A small camera hangs between two upright side plates in a quadcopter's nose. Design the plate; the same one serves left and right.

Measure x forward from the aircraft's centre and z up from the underside of the lower deck. That deck fills z = 0 to 3 and the upper one 38 to 40. The plate is held only by slots in both: x = 89.95 to 97.05 below and 83.95 to 89.05 above, cut 0.2 mm wider than your plate is thick. The camera pivots on an M2 screw at (102, 25). A second M2 thread sits 6 mm below the pivot when the camera is level. The pilot sets the tilt by hand, from level to at least 30° up. The wide lens reaches 19.5 mm ahead of the pivot and must see past the plate. 20,000 a year.

The decks already hold the plate on both sides, so it needs no screws of its own. A tab at each end drops into a slot, and the upper deck traps it. I rout it from 2.5 mm phenolic laminate.

The tabs are 7 and 5 mm long, which leaves 0.05 mm at each end of the slots. Between the decks the body is 34.9 mm tall, 0.1 mm under the gap, so the upper deck still seats on its posts. Round reliefs of 1 mm radius at the tab roots let the shoulders sit flat.

The pivot is a 2.2 mm hole. The second screw runs in a 2.2 mm arc slot of 6 mm radius, whose ends stop the camera at level and at 35°. Tightening both screws holds the angle.

The front swells to about x = 112 around the pivot and slot. The lens ends at 121.5 when level, so the plate stays behind it and out of the picture.

The model, in FreeCAD:

```python
"""Camera plate. Drawn flat: its y is the frame's z. A tab at each end stands in the lower and the top plate."""

import math
import FreeCAD as App
import Part
from FreeCAD import Vector

LOWER_T = 3
TOP_T = 2
STANDOFF_H = 35
DECK = LOWER_T + STANDOFF_H
M2_CLEAR = 2.2
CAMERA_PIVOT = (102, 25)
TILT_MOST = 35
LOCK_R = 6
CHEEK_T = 2.5
CHEEK_PLAY = 0.1
TAB_RELIEF = 1
CHEEK_BACK, CHEEK_TOE, CHEEK_BEAK, CHEEK_BROW = 84, 104.5, (113, 22), 99.5
LOWER_TAB, TOP_TAB = (90, 97), (CHEEK_BACK, 89)


def rounded(rows):
    """A face through rows of (x, y, corner radius)."""
    corners = []
    for before, (x, y, radius), after in zip(rows[-1:] + rows[:-1], rows, rows[1:] + rows[:1]):
        p = Vector(x, y, 0)
        if not radius:
            corners.append((p,))
            continue
        a = (Vector(before[0], before[1], 0) - p).normalize()
        b = (Vector(after[0], after[1], 0) - p).normalize()
        half = a.getAngle(b) / 2
        leg = radius / math.tan(half)
        middle = p + (a + b).normalize() * (radius / math.sin(half) - radius)
        corners.append((p + a * leg, middle, p + b * leg))
    edges = []
    for corner, following in zip(corners, corners[1:] + corners[:1]):
        if len(corner) > 1:
            edges.append(Part.Arc(*corner).toShape())
        edges.append(Part.LineSegment(corner[-1], following[0]).toShape())
    return Part.Face(Part.Wire(edges))


def polar(radius, angle):
    return Vector(radius * math.cos(math.radians(angle)), radius * math.sin(math.radians(angle)), 0)


def arc_slot(centre, radius, start, end, width):
    """A face along an arc, with round ends."""
    r = width / 2
    inner, outer = radius - r, radius + r
    middle = (start + end) / 2
    arcs = [
        Part.Arc(centre + polar(outer, start), centre + polar(outer, middle), centre + polar(outer, end)),
        Part.Arc(centre + polar(outer, end), centre + polar(radius, end) + polar(r, end + 90), centre + polar(inner, end)),
        Part.Arc(centre + polar(inner, end), centre + polar(inner, middle), centre + polar(inner, start)),
        Part.Arc(centre + polar(inner, start), centre + polar(radius, start) + polar(r, start - 90), centre + polar(outer, start)),
    ]
    return Part.Face(Part.Wire([arc.toShape() for arc in arcs]))


low, high = LOWER_T, DECK - CHEEK_PLAY
(a, b), c = LOWER_TAB, TOP_TAB[1]
rows = [(CHEEK_BACK, low, 1), (a, low, 0), (a, 0.3, 0.5), (b, 0.3, 0.5), (b, low, 0), (CHEEK_TOE, low, 1), (*CHEEK_BEAK, 5), (CHEEK_BROW, high, 2),
        (c, high, 0), (c, DECK + TOP_T, 0.5), (CHEEK_BACK, DECK + TOP_T, 0.5)]
plate = rounded(rows).extrude(Vector(0, 0, CHEEK_T))

holes = [(a - TAB_RELIEF, low, TAB_RELIEF), (b + TAB_RELIEF, low, TAB_RELIEF), (c + TAB_RELIEF, high, TAB_RELIEF),
         (*CAMERA_PIVOT, M2_CLEAR / 2)]
for x, y, radius in holes:
    plate = plate.cut(Part.makeCylinder(radius, CHEEK_T + 2, Vector(x, y, -1)))

# the lock screw's slot, from level to full tilt
slot = arc_slot(Vector(*CAMERA_PIVOT, 0), LOCK_R, 270 + 1, 270 + TILT_MOST - 1, M2_CLEAR)
slot.translate(Vector(0, 0, -1))
plate = plate.cut(slot.extrude(Vector(0, 0, CHEEK_T + 2)))

result = plate
Part.show(result)
```
